Four spindles in a breaker's mechanism each need a short arm: two are turned by a push solenoid and reset by a spring, two belong to hand levers that a spring brings back. One design should serve all four. Measure from the spindle's axis.

- Spindle: Ø14, with a Ø4 cross hole at right angles to the arm.
- Solenoid: a round-nosed Ø4 plunger pushes the arm's edge 16 mm out, with up to 45 N, and turns it up to 36°.
- Spring: hooks on a Ø4 post, 33 mm out, parallel to the spindle. It pulls with up to 65 N.
- The arm may not slip on the spindle.
- Dry box, occasional condensation.
- 2,400 a year.

The loads are small. 65 N at 33 mm bends the arm with 13 MPa where it leaves the hub, and mild steel S235 with a zinc coat is enough. At this quantity it pays to cut one outline by laser from 10 mm plate for all four places.

The thickness is there for the holes. It gives the Ø4 cross hole 3 mm of metal on either side, and the post a 10 mm long seat. The hub is Ø22, so a standard 4 x 22 spring pin goes right through hub and spindle and ends flush. The bore is reamed to 14 mm.

The arm is 8 mm wide and 42 mm long, with straight edges, so the plunger slides on a flat as the arm turns. The post's hole, 33 mm out, is reamed 0.03 mm under size for a press fit and leaves 2 mm of metal at each side.

CAD program (CadQuery, mm):

```python
"""Paddle."""

import cadquery as cq

PRESS = 0.03  # goes on a shaft or bush that is pressed in; the hole for a bought dowel is reamed so much under
SPINDLE_D = 14
HUB_PIN = (4, 22)
PADDLE_L, PADDLE_W, PADDLE_T, PADDLE_HUB_D, PADDLE_POST = 42, 8, 10, 22, 33
POST_D = 4


def cross_hole(diameter, height, reach=40):
    return cq.Workplane("XZ", origin=(0, 0, height)).circle(diameter / 2).extrude(reach, both=True)


def paddle(length=PADDLE_L):
    hub = cq.Workplane("XY").circle(PADDLE_HUB_D / 2).extrude(PADDLE_T)
    blade = (
        cq.Workplane("XY")
        .center(length / 2, 0)
        .rect(length, PADDLE_W)
        .extrude(PADDLE_T)
        .edges("|Z")
        .fillet(1.5)
    )
    return hub.union(blade)


post_hole = cq.Workplane("XY").center(PADDLE_POST, 0).circle((POST_D - PRESS) / 2).extrude(PADDLE_T)
spindle_hole = cq.Workplane("XY").circle(SPINDLE_D / 2).extrude(PADDLE_T)

result = (
    paddle()
    .cut(post_hole)
    .cut(spindle_hole)
    .cut(cross_hole(HUB_PIN[0], PADDLE_T / 2))
)
```
